The fogger's air enters through the rear wall of its housing, by five slots of 76 x 5 mm at a pitch of 8. A foam filter pad, 90 wide, 64 high and 5 thick, has to lie flat over them on the outside. Cleaners must be able to change it by hand, without tools and without opening the housing.

Design what holds it. The wall is flat ABS, 3 mm thick, and nothing may reach in behind the slots, where an air duct of 80 x 43 mm seals against it. From the slots' centre there are 55 mm free downward and 140 upward. The part should not choke the air, since the slots themselves are open by about 1,870 mm². It gets wiped with disinfectant. 200 a year.

A pocket open at its top does it: the pad drops in, and 8 mm of it stands out to be pulled. With no screws allowed through to the duct, the holder is bonded to the wall by its rim, 6 mm wide at the sides and foot.

Thin bars, a pocket and 200 a year point to printing in PA12, with no tool. The outside is 103 x 62 x 7.5 with 5 mm corners. The pocket is 90.6 wide and 5.3 deep, so the pad slides without being squeezed, and a 2.2 mm front remains.

Four openings of 18 x 43, with 2 mm bars between them, match the duct's mouth. They are open by some 3,080 mm², well over the slots' 1,870, so the slots and the foam still set the air's resistance. The bars keep the soft pad from bulging out.

The model, in build123d:

```python
"""Filter holder."""

from functools import cache
from build123d import *

FILTER = (90, 64, 5)
HOLDER, HOLDER_RIM, HOLDER_PLAY, HOLDER_BAR = (103, 62, 7.5), 6, 0.3, 2
DUCT_W = 84
DUCT_H = 47
DUCT_WALL = 2
DUCT_MOUTH = (DUCT_W - 2 * DUCT_WALL, DUCT_H - 2 * DUCT_WALL)
CORNER_R = 5


@cache
def make_filter_holder():
    """Bonded over the louvres; the pad is pulled out of its open top. z points outward."""
    with BuildPart() as holder:
        with BuildSketch():
            RectangleRounded(*HOLDER[:2], CORNER_R)
        extrude(amount=HOLDER[2])
        with Locations((0, HOLDER_RIM - HOLDER[1] / 2)):
            Box(FILTER[0] + 2 * HOLDER_PLAY, HOLDER[1], FILTER[2] + HOLDER_PLAY, align=(Align.CENTER, Align.MIN, Align.MIN), mode=Mode.SUBTRACT)
        with BuildSketch(), GridLocations(DUCT_MOUTH[0] / 4, 0, 4, 1):
            RectangleRounded(DUCT_MOUTH[0] / 4 - HOLDER_BAR, DUCT_MOUTH[1], 2)
        extrude(amount=HOLDER[2], mode=Mode.SUBTRACT)
    return holder.part


result = make_filter_holder()
```
